Design the fixed nut for a bench vise. The screw is Tr30 x 6 steel, greased, and pulls towards the front with up to 16 kN. The nut sits in the back of an oak leg, 140 mm wide and 90 mm deep.

From the leg's back face, the seat is 45 mm in diameter and 38 mm deep, followed by a 35 mm clearance bore on the same axis. The surrounding face is flat and can be drilled. At the widest opening, the screw's full thread ends 14 mm behind the back face, and the nut should still be fully engaged there. Thread friction tries to turn the nut with about 50 N·m. Make it last; 60 a year, turned.

The screw pulls forwards, so a flange on the leg's back takes the load directly in compression. At 95 mm across, it presses the oak at 16,000 / 5,500 = 3 MPa. It is 12 mm thick, which stays inside the 14 mm of thread available at full opening.

A 44 mm barrel reaches 36 mm into the seat and stops 2 mm short of its floor, so the flange always seats first. The nut is 48 mm long overall. About 40 mm of full thread lies between the end chamfers, which puts some 9 MPa on the flanks.

Cast iron runs well on greased steel. Seat, bore and thread are cut from continuously cast bar in one chucking, which keeps them square. Four countersunk wood screws on a 76 mm circle resist turning, about 330 N each, and keep the flange on the leg when the screw pushes the jaw open.

The model, in FreeCAD:

```python
"""Vise nut; z runs from the barrel's front end to the rear, with the leg's back face at z = 36."""

from math import cos, radians, sin, tan

import FreeCAD as App
import Part
from FreeCAD import Vector

EDGE = 1
PITCH = 6
NUT_BORE_D = 24
NUT_ROOT_D = 31
FLANK, ROOT_W = 15, 2  # fit 7H/7e to ISO 2903
TIP_CHAMFER = 4
NUT_L = 48
NUT_D = 44
FLANGE_D = 95
FLANGE_T = 12
NUT_PCD = 76
NUT_SCREWS = [
    (NUT_PCD / 2 * cos(radians(a)), NUT_PCD / 2 * sin(radians(a)))
    for a in range(45, 360, 90)
]
CLEAR_D = 5.5
SINK_D = 10


def thread_groove(root_d, mouth_d, length):
    """The trapezoidal groove, from z = 0."""
    half = ROOT_W / 2 + abs(mouth_d - root_d) / 2 * tan(radians(FLANK))
    helix = Part.makeLongHelix(PITCH, length, root_d / 2, 0)
    profile = Part.makePolygon([
        Vector(root_d / 2, 0, -ROOT_W / 2),
        Vector(mouth_d / 2, 0, -half),
        Vector(mouth_d / 2, 0, half),
        Vector(root_d / 2, 0, ROOT_W / 2),
        Vector(root_d / 2, 0, -ROOT_W / 2),
    ])
    return Part.Wire(helix).makePipeShell([profile], True, True)


bore_r = NUT_BORE_D / 2
section = [
    (bore_r + TIP_CHAMFER, 0),
    (bore_r, TIP_CHAMFER),
    (bore_r, NUT_L - TIP_CHAMFER),
    (bore_r + TIP_CHAMFER, NUT_L),
    (FLANGE_D / 2 - EDGE, NUT_L),
    (FLANGE_D / 2, NUT_L - EDGE),
    (FLANGE_D / 2, NUT_L - FLANGE_T),
    (NUT_D / 2, NUT_L - FLANGE_T),
    (NUT_D / 2, EDGE),
    (NUT_D / 2 - EDGE, 0),
]
# drawn on the -x side, so the seams lie opposite the joints between the thread's turns
outline = Part.makePolygon([Vector(-r, 0, z) for r, z in section + section[:1]])
nut = Part.Face(outline).revolve(Vector(0, 0, 0), Vector(0, 0, 1), 360)

for x, y in NUT_SCREWS:
    clearance = Part.makeCylinder(CLEAR_D / 2, FLANGE_T, Vector(x, y, NUT_L - FLANGE_T))
    sink = Part.makeCone(0, SINK_D / 2, SINK_D / 2, Vector(x, y, NUT_L - SINK_D / 2))
    nut = nut.cut(clearance).cut(sink)

thread = thread_groove(NUT_ROOT_D, NUT_BORE_D - 1, NUT_L + 2 * PITCH)
thread = thread.translated(Vector(0, 0, -PITCH))

result = nut.cut(thread)
Part.show(result)
```
